We need a sheet that keeps the live end of a fuel cell stack off its aluminium end plate. One goes at each end, so eighty a year.

On one side lies a copper collector of 216 x 68 mm, 0.5 mm thick, at up to 55 V; on the other is a flat, grounded plate of 220 x 72 mm. At one short end the collector has a tab 14 mm wide, its middle 16 mm from the long centre line, on the guide rods' side. The tab runs out flat over your sheet's edge, then turns away from the plate and is soldered to a coated copper bar, whose inner face stands 1 mm out from the plate's edge. The stack is clamped with 11.5 kN and runs at up to 75 °C in damp air.

From the centre, hydrogen ports lie at (±101, 0). At each one an O-ring of 6.5 x 1.8 mm seals between the end plate and the first cell plate, through your sheet and the collector together. Two 4 mm guide rods pass at (±101, 23). We want 2 mm of surface between live copper and ground round the outer edge.

Voltage is no problem for any plastic at 55 V. The sheet's thickness is really set by the O-rings. Sheet and collector together form the groove's depth: 1 mm plus 0.5 mm is 1.5 mm, so a 1.8 mm cord is squeezed by 17 %, enough for hydrogen at low pressure.

The outline is 220 x 72 mm, 2 mm beyond the copper on every side except at the tab, which gives the surface distance asked for there and ends flush with the plate. At the tab the copper runs right over that edge, so with a plain rectangle only the sheet's 1 mm thickness would part it from the plate, 1 mm too little. The outline therefore has a tongue under the tab, 18 mm wide, centred at y = 16 and standing out 1 mm from the short edge, right up to the bar. The tab covers the tongue's top, so only its edge and its underside count: 1 + 1 = 2 mm, just what is asked for, so it mustn't be cut short. Touching the bar does no harm, as the bar is coated and the sheet is soft. The sheet is turned over for the other end. The port holes are 10.6 mm, as the ring measures 10.1 mm outside and needs room to spread. The guide holes are 4.2 mm. Inside the holes only the sheet's own 1 mm parts copper and plate, which is the weak spot in damp air.

Silicone stands 75 °C and damp for years. Under 11.5 kN on 216 x 68 mm it sees 0.8 MPa, and being soft it evens out small errors in both faces. It is a flat part with four holes, so it is laser-cut from sheet with no tool.

The model, in FreeCAD:

```python
"""Insulator."""

import FreeCAD as App
import Part
from FreeCAD import Vector


def both_sides(*spots):
    return [(side * x, y) for side in (1, -1) for x, y in spots]


CELL_L = 216
CELL_W = 68
INSULATOR_T = 1
CREEPAGE = 2
PORT_X, PORT_D, GUIDES, GUIDE_D = 101, 6, both_sides((101, 23)), 4
END_L, END_W = CELL_L + 2 * CREEPAGE, CELL_W + 2 * CREEPAGE  # end plate and sheet stand out beyond the collector, except at its tab
PORT_RING_SEAT = 10.6
TAB_Y, TAB_W = 16, 14  # the collector's tab
SIDE_GAP = 1  # from the end plate's edge to the copper bar
GUIDE_HOLE = GUIDE_D + 0.2


def cell_outline(port=PORT_D, size=(CELL_L, CELL_W)):
    """Every layer of the stack: two hydrogen ports and two holes for the guide rods."""
    length, width = size
    sheet = Part.makePlane(length, width, Vector(-length / 2, -width / 2, 0))
    holes = [(x, y, port / 2) for x, y in both_sides((PORT_X, 0))]
    holes += [(x, y, GUIDE_HOLE / 2) for x, y in GUIDES]
    for x, y, radius in holes:
        circle = Part.makeCircle(radius, Vector(x, y, 0))
        sheet = sheet.cut(Part.Face(Part.Wire(circle)))
    return sheet.Faces[0]


part = cell_outline(PORT_RING_SEAT, (END_L, END_W)).extrude(Vector(0, 0, INSULATOR_T))

# a tongue under the collector's tab, right up to the bar
tongue_w = TAB_W + 2 * CREEPAGE
tongue = Part.makeBox(2 * SIDE_GAP, tongue_w, INSULATOR_T,
                      Vector(END_L / 2 - SIDE_GAP, TAB_Y - tongue_w / 2, 0))

result = part.fuse(tongue).removeSplitter()
Part.show(result)
```
